- Connects a drain valve to the bottom of a sealed oil tank.
- Datum: outer face of the tank's end wall, on the axis of its 25 mm outlet hole. The wall is 4 mm mild steel.
- Valve: ball valve DN 25, 74 mm long, with a female G1 thread 16 mm deep and a hexagon 40 mm across flats.
- Cooling fins overhang from 115 mm above the axis.
- Contents: mineral oil at up to about 100 °C and 0.35 bar. It must not weep in decades.
- Rough handling: 500 N sideways on the valve's outer end.
- Quantity: 300 a year, one per tank.

A joint that must stay oil-tight for decades should be welded at the tank and threaded only at the valve. S235 welds to the tank wall, and a part that is round throughout is simply turned from bar. G1 is a parallel thread and doesn't seal by itself, nor does bare metal at the shoulder. So the valve is screwed on with an anaerobic pipe sealant rated for mineral oil and 150 °C, which cures before the tank is filled.

The body is 45 mm in diameter and 44 mm long. Its shoulder gives the valve's end a flat stop, and the length leaves room for the weld and a spanner between wall and hexagon. A 3 mm relief, 30 mm in diameter, lets the G1 thread run out. The thread ends 59 mm from the wall, 1 mm short of the bottom of the valve's socket. The bore is 25 mm, like the outlet and the valve.

The relief is the thinnest place, with 2.5 mm of wall. There, 500 N at 74 mm gives 37 N·m and about 27 MPa. Oil pressure adds almost nothing. The nipple is painted with the tank, but its thread and shoulder are masked and stay bare for the sealant.

CAD program (OpenSCAD, mm):

```openscad
// Drain nipple.

$fn = 96;

DRAIN_REACH = 60;
G1 = 33.25;
VALVE_THREAD = 16;

BORE = 25;
eps = 0.01;

// A shaft along z from start, by steps [diameter, z of its end].
module stepped(start, steps) {
    starts = [start, for (s = steps) s[1]];
    rotate_extrude()
        polygon([
            [0, start],
            for (i = [0 : len(steps) - 1], z = [starts[i], starts[i + 1]])
                [steps[i][0] / 2, z],
            [0, starts[len(steps)]]
        ]);
}

module nipple() {
    difference() {
        stepped(0, [
            [45, DRAIN_REACH - VALVE_THREAD],
            [30, DRAIN_REACH - VALVE_THREAD + 3],
            [G1, DRAIN_REACH - 1]
        ]);
        translate([0, 0, -eps])
            cylinder(d = BORE, h = DRAIN_REACH - 1 + 2 * eps);
    }
}

nipple();
```
